In a rack drive, springs hold a swinging lever against an adjustable M4 screw, and that screw sets how deep the pinion meshes. We need the piece that carries the screw. It stands on a flat aluminium plate, the datum, which has two M4 tapped holes 16 mm apart. The screw lies parallel to the plate, 13 mm above it, at right angles to the line of the holes and midway between them. The lever presses the screw's end with about 35 N and must not shift it, since any movement changes the backlash. A housing wall runs 22 mm from the screw's axis, beyond one of the holes. It is dry inside the housing, with some grease. Fifty a year are required.

The piece must be stiff and square, and it is small, so I saw a 20 mm length of 9.525 by 25.4 mm 6061 bar, face it, then drill and tap it. The bar's own faces serve as they are.

The adjusting thread runs across the full 9.5 mm thickness, more than two screw diameters, which guides the M4 well and leaves a flat face for a lock nut. Its axis is 13 mm up, with 7 mm of block above.

Two 4.5 mm holes run down the full height, 8 mm either side. Long screws through them clamp the whole block. The 35 N push tips it with 35 × 13 = 455 N mm; over the 4.8 mm from screw line to edge that is about 95 N, shared by two M4 screws. Between each hole and the thread 3.7 mm of metal remains.

CAD program (CadQuery, mm):

```python
"""Stop block."""

import cadquery as cq

CARRIAGE_TOP = 50
PLATE_T = 6.35
FLOOR = CARRIAGE_TOP + PLATE_T
BLOCK_TOP = 67
STEEL_T = 4.76
STOP_BLOCK = (9.525, 25.4, 20)
STOP_BLOCK_SCREW = 8
STOP_Z = BLOCK_TOP + STEEL_T / 2
CLEARANCE = {2: 2.4, 3: 3.4, 4: 4.5, 5: 5.5, 6: 6.6}

result = (
    cq.Workplane("XY")
    .box(*STOP_BLOCK, centered=(True, True, False))
    .faces(">Z")
    .workplane(origin=(0, 0, 0))
    .pushPoints([(0, s * STOP_BLOCK_SCREW) for s in (-1, 1)])
    .hole(CLEARANCE[4])
    .faces(">X")
    .workplane(origin=(0, 0, STOP_Z - FLOOR))
    .hole(4)
)
```
